On the deck of a show rover, a rod imitates the latch of a folding wing. It needs the grip that a hand would seem to slide.

- It sits on a 5 mm aluminium rod whose axis is 6.5 mm above the deck's solar film. It must not touch the film.
- The rod is free for 292 mm between its end holders. The grip goes on before the outer holder does.
- It doesn't slide or carry load, but visitors may tug at it.
- It should stand out from the plain rod as a part meant for fingers.
- Two a year, for a dry hall.

The film sets the diameter: with the axis 6.5 mm up, a 12 mm sleeve clears it by 0.5 mm, and anything over 13 mm would rub. That is still more than twice the rod's thickness, so it reads as a grip.

I make it from 6061-T6 bar, drilled through and chamfered on the lathe, then anodised in a colour of its own. It is 36 mm long. The 2 mm chamfers at both ends leave no sharp rim for fingers.

The bore is 5.1 mm, which lets it slip along the rod and leaves a thin film for adhesive. Bonded over its whole length, it needs no screw that would show or work loose when somebody tugs.

The part in build123d (millimetres):

```python
"""Latch sleeve."""

from math import hypot
from build123d import *

BOND = 0.1
DECK_ROD_D = 5
LATCH_SLEEVE = (12, 36)


def cut_corners(points):
    """The outline through points; a third number breaks that corner by so much."""
    out = []
    for before, (x, y, *size), after in zip(points[-1:] + points[:-1], points, points[1:] + points[:1]):
        for near in (before, after) if size else ():
            share = size[0] / hypot(near[0] - x, near[1] - y)
            out.append((x + (near[0] - x) * share, y + (near[1] - y) * share))
        out += [] if size else [(x, y)]
    return out


class Turned(BasePartObject):
    """A body of revolution about z, from its outline: (diameter, z) or (diameter, z, chamfer)."""

    def __init__(self, *outline, mode=Mode.ADD):
        corners = cut_corners([(d / 2, *rest) for d, *rest in outline])
        section = Face(Wire.make_polygon([(r, 0, z) for r, z in corners]))
        super().__init__(Solid.revolve(section, 360, Axis.Z), mode=mode)


d, length = LATCH_SLEEVE
with BuildPart() as sleeve:
    Turned((DECK_ROD_D + BOND, 0), (d, 0, 2), (d, length, 2), (DECK_ROD_D + BOND, length))

result = sleeve.part
```
